Two identical shafts, linked by a chain, raise the deck of a pallet shuttle by half a turn. A motor drives one of them through a gear. Positions are from the shaft's middle.

- Cranks with 30 mm bores cover 315 to 345 mm at both ends. Each runs in its own bearing, centred at 339.
- Each crank's roller carries up to 5.7 kN, 35.5 mm outside that bearing and 13 mm off the axis.
- Ball bearing 6006 (30 x 55 x 13 mm) from -103 to -90.
- Gear, 25 mm wide, from -84 to -59; it brings in 200 N m and must never work loose.
- Chain wheel, 30 mm bore with an 8 mm keyway, from -189 to -149; it passes on half the torque.
- Inductive sensors at 244 and 262, one for each end of the half turn.
- Both cranks must stay in phase.
- 600 shafts a year.

Bending governs this shaft. A roller's 5.7 kN on a 35.5 mm overhang gives 202 N m, or 76 MPa in a plain 30 mm bar. Each crank is locked by an 8 mm cross pin, and with that hole upright the figure is about 140 MPa. Quenched and tempered 42CrMo4 carries it with a wide margin.

The shaft is turned 690 mm long. Its ends keep the full 30 mm inside the cranks, and both pin holes are drilled in line, which sets the phase.

A 37 mm collar from -90 to -84 stops the bearing on one side and the gear on the other. The gear's seat is 32.04 mm, so a 32 mm bore can be shrunk on and still pass over the rest of the shaft. A key backs it up. Another, 36 mm long, drives the chain wheel. The cut for the gear's key runs out to 17 mm from the axis, past the seat's surface at 16.02 mm. If it stopped at the nominal 16 mm, a film up to 0.02 mm thick and 1.6 mm wide would stay across the pocket, and the key couldn't go in.

Two drilled dimples on opposite sides, at 244 and 262, give each sensor its own end position.

CAD program (OpenSCAD, mm):

```openscad
// Lift camshaft.

$fn = 96;

KEY_30 = [8, 4];  // DIN 6885 by shaft: width, depth in shaft
KEY_32 = [10, 5];
SPROCKET_KEY_L = 36;
CAM_GEAR_KEY_L = 22;
KEY_PLAY = 0.04;
SHAFT_BEARING_W = 13;
HUB_PLAY = 0.02;
SEAT_TIGHT = 0.015;
SHAFT_D = 30;
CAM_GEAR_W = 25;
CAM_GEAR_X = -59;
CAM_GEAR_BORE = 32;  // shrunk on, a cam gear passes 570 N m before its key bears
SHRINK_FIT = 0.04;
CAM_COLLAR_D = 37;
BLOCK_T = 15;
MIDDLE_BLOCK_X = -95.5;
LIFT_CRANK_X = 315;
CRANK_HUB_L = 30;
PIN_AT = 9;
PIN_D = 8;
LIFT_SENSOR_X = [244, 262];
TARGET = [8, 3];  // diameter, depth
LIFT_CHAIN_ROW = 6.96;  // from the chain's middle to a row's
LIFT_CHAIN_TOOTH = 7.2;
LIFT_CHAIN_LENGTH = 40;
LIFT_CHAIN_X = -178.5;
END_CHAMFER = 1;
EPS = 0.1;

SEAT_D = SHAFT_D + SEAT_TIGHT;
SLIDE_D = SHAFT_D - HUB_PLAY;

// From a chain's middle to its sprocket's flat side.
TOOTH_SIDE = LIFT_CHAIN_ROW + LIFT_CHAIN_TOOTH / 2;
HUB_MIDDLE = LIFT_CHAIN_LENGTH / 2 - TOOTH_SIDE;

MIDDLE_SEAT = [MIDDLE_BLOCK_X - BLOCK_T / 2, MIDDLE_BLOCK_X - BLOCK_T / 2 + SHAFT_BEARING_W];
GEAR_SEAT_D = CAM_GEAR_BORE + SHRINK_FIT;
CAM_GEAR_KEY_X = CAM_GEAR_X - CAM_GEAR_W / 2;
LIFT_KEY_X = LIFT_CHAIN_X + HUB_MIDDLE;


// Pocket for a round-ended key in the +X side of a shaft.
module key_seat(d, key, middle, length) {
    width = key[0];
    depth = key[1];
    reach = (length + KEY_PLAY - width) / 2;
    translate([d / 2 - depth, 0, middle])
        rotate([90, 0, 90])
            linear_extrude(depth + 1)  // runs out past a shrink seat, which is over the nominal size
                hull()
                    for (s = [-1, 1])
                        translate([0, s * reach])
                            circle(d = width);
}

// A drilled dimple in the +Y or -Y side of a round piece, for a cam sensor.
module target(side, d, z) {
    r = TARGET[0] / 2;
    depth = TARGET[1];
    translate([0, side * d / 2, z])
        rotate([-90 * side, 0, 0])
            rotate_extrude()
                polygon([[0, -depth - 0.3 * TARGET[0]], [r, -depth], [r, 1], [0, 1]]);
}

// A turned profile given as [diameter, z].
module turned(profile) {
    rotate_extrude()
        polygon([for (p = profile) [p[0] / 2, p[1]]]);
}

// Bearing and gear stop on one collar; the ends keep the shaft's full size, and bottom in the cranks.
module camshaft_blank(crank_x) {
    end = crank_x + CRANK_HUB_L;
    first = MIDDLE_SEAT[0];
    collar = MIDDLE_SEAT[1];
    gear = CAM_GEAR_X - CAM_GEAR_W;
    turned([
        [0, -end],
        [SLIDE_D - 2 * END_CHAMFER, -end],
        [SLIDE_D, -end + END_CHAMFER],
        [SLIDE_D, first],
        [SEAT_D, first],
        [SEAT_D, collar],
        [CAM_COLLAR_D, collar],
        [CAM_COLLAR_D, gear],
        [GEAR_SEAT_D, gear],
        [GEAR_SEAT_D, CAM_GEAR_X - 1],
        [SLIDE_D, CAM_GEAR_X],
        [SLIDE_D, end - END_CHAMFER],
        [SLIDE_D - 2 * END_CHAMFER, end],
        [0, end]
    ]);
}

difference() {
    camshaft_blank(LIFT_CRANK_X);

    key_seat(SHAFT_D, KEY_30, LIFT_KEY_X, SPROCKET_KEY_L);
    key_seat(CAM_GEAR_BORE, KEY_32, CAM_GEAR_KEY_X, CAM_GEAR_KEY_L);

    for (s = [-1, 1])
        translate([0, 0, s * (LIFT_CRANK_X + PIN_AT)])
            rotate([90, 0, 0])
                cylinder(d = PIN_D, h = SHAFT_D + 2 * EPS, center = true);

    // one for each dead centre
    target(-1, SHAFT_D, LIFT_SENSOR_X[0]);
    target(1, SHAFT_D, LIFT_SENSOR_X[1]);
}
```
